A laser scanner stands on an aluminium disc above a steel arm. Four M6 screws come up through the arm into threads in the disc. Spacers on these screws are to hold the two apart.

- The disc is 6 mm thick and should be engaged over its whole thickness.
- The screws end 19 mm above the arm's top face.
- Under the disc, a threaded stud stands out by 6 mm and screw heads by 5; at least 5 mm must stay free below the stud for its cable.
- Each screw clamps with about 9 kN. The disc is soft aluminium and must not be dented.
- All four must be equally high, because the scanner has to stay level.
- Dry indoor air, under a hood.
- 600 a year.

The height has little choice. The stud and its cable need 6 + 5 = 11 mm, and the screws allow 19 - 6 = 13. I take 12, which leaves 1 mm of screw above the disc's thread.

The bore is 7, an easy fit on M6. With an outside of 16 and chamfers of 0.3, the end face has 141 mm², so 9 kN presses on the aluminium with 64 MPa, which it bears without denting.

A plain ring is quickest to turn from bar. Free-cutting 11SMnPb30 is strong enough and makes short chips. The ring is drilled and parted off, then faced to length, because equal length is what keeps the scanner level. After tumbling it is zinc-plated, a thin coat that hardly changes the height; paint would creep under the clamped faces and loosen the screws.

The part in FreeCAD (millimetres):

```python
"""Head spacer."""

import FreeCAD as App
import Part
from FreeCAD import Vector

SPACER_H = 12


def spun(profile):
    """A body of revolution from (radius, z) corners."""
    points = [Vector(r, 0, z) for r, z in profile]
    half = Part.Face(Part.makePolygon(points + points[:1]))
    return half.revolve(Vector(0, 0, 0), Vector(0, 0, 1), 360)


def ring_profile(bore, outside, length, edge):
    """Half section of a ring whose four edges are chamfered."""
    a, b = bore / 2, outside / 2
    return [(a + edge, 0), (b - edge, 0), (b, edge), (b, length - edge), (b - edge, length), (a + edge, length), (a, length - edge), (a, edge)]


def ring(bore, outside, length, edge=0.3):
    return Part.Solid(spun(ring_profile(bore, outside, length, edge)))


SPACER = (7, 16)

result = ring(*SPACER, SPACER_H)
Part.show(result)
```
